This panel closes a small wardrobe drawer and is the front wall of its box. Heights are from the box's underside, widths from its middle, in mm.
- Opening: 230 wide, 229 high, its floor 13 below the box. The boards round it are 16 thick and shared with the next fronts; gaps between fronts are 8.
- The box's sides are 16 thick and 140 high, with middles at ±94.25. Each joins with a connector bolt (5 mm hole) at height 109 and an 8 mm dowel, 10 deep, at 45.
- A 3 mm base, 183.5 wide, has its underside at 14 and must be held 5.5 deep along its front edge.
- Bow handle, two M4 screws from behind, 96 apart.
- 5 kg in the drawer, 50 N of pull.
- 8,000 a year.

With 4 mm of overlap all round, the panel is 238 × 237 mm. It is 16 mm faced MDF, routed and drilled from behind, with sealed and painted edges.

The base sits in a groove 3.4 mm wide and 6 mm deep, which leaves play for a 3 mm sheet and 10 mm of board in front. The groove must not show at the panel's sides. It is 188.5 mm long and ends at the middle of each drawer side, which covers its round ends. The base's square corners still fit between them.

Bolt holes are 12 mm deep and dowel holes 10.5 mm, so nothing comes through. The bolts pull the joint tight, and the dowels take the shear. Two 4.5 mm holes for the handle go through, 60 mm below the top edge.

The model, in FreeCAD:

```python
"""Drawer front."""

import FreeCAD as App
import Part
from FreeCAD import Vector

T = 16
BAY = 476
ROW = 245
CELL = (BAY - T) / 2
LAP = 4
GAP = T - 2 * LAP
DRAWER_W = CELL + 2 * LAP
DRAWER_H = ROW - GAP
DRAWER_HANDLE_DOWN = 60
BOLT_HOLE = (5, 12)
DOWEL_FACE = (8, 10.5)
CLEAR = 4.5
RUNNER_GAP = 12.5
RUNNER_Z = 10
RUNNER_UNDER = 3
BOX_PLAY = 0.5
BOX_W = CELL - 2 * RUNNER_GAP - BOX_PLAY
BOX_Z = RUNNER_Z + RUNNER_UNDER
BOX_DOWEL_Z = 45
BOX_CAM_Z = 109
BOX_HANDLE_Z = DRAWER_H - BOX_Z - LAP - DRAWER_HANDLE_DOWN
GROOVE_W, GROOVE_DEEP, GROOVE_Z, BASE_IN = 3.4, 6, 14, 5.5
BASE_W = BOX_W - 2 * T + 2 * BASE_IN
GROOVE_L = BASE_W + 5
HANDLE_SCREWS = (-48, 48)


def groove():
    r = GROOVE_W / 2
    x = GROOVE_L / 2 - r
    z = GROOVE_Z + r
    a, b = Vector(-x, 0, z - r), Vector(x, 0, z - r)
    c, d = Vector(x, 0, z + r), Vector(-x, 0, z + r)
    wire = Part.Wire([
        Part.LineSegment(a, b).toShape(),
        Part.Arc(b, Vector(x + r, 0, z), c).toShape(),
        Part.LineSegment(c, d).toShape(),
        Part.Arc(d, Vector(-x - r, 0, z), a).toShape(),
    ])
    return Part.Face(wire).extrude(Vector(0, -GROOVE_DEEP, 0))


def hole(x, z, diameter, depth):
    return Part.makeCylinder(diameter / 2, depth, Vector(x, 0, z), Vector(0, -1, 0))


front = Part.makeBox(DRAWER_W, T, DRAWER_H, Vector(-DRAWER_W / 2, -T, -BOX_Z - LAP))
front = front.cut(groove())
for hand in (-1, 1):
    x = hand * (BOX_W - T) / 2
    front = front.cut(hole(x, BOX_CAM_Z, *BOLT_HOLE))
    front = front.cut(hole(x, BOX_DOWEL_Z, *DOWEL_FACE))
for s in HANDLE_SCREWS:
    front = front.cut(hole(s, BOX_HANDLE_Z, CLEAR, T))

result = front
Part.show(result)
```
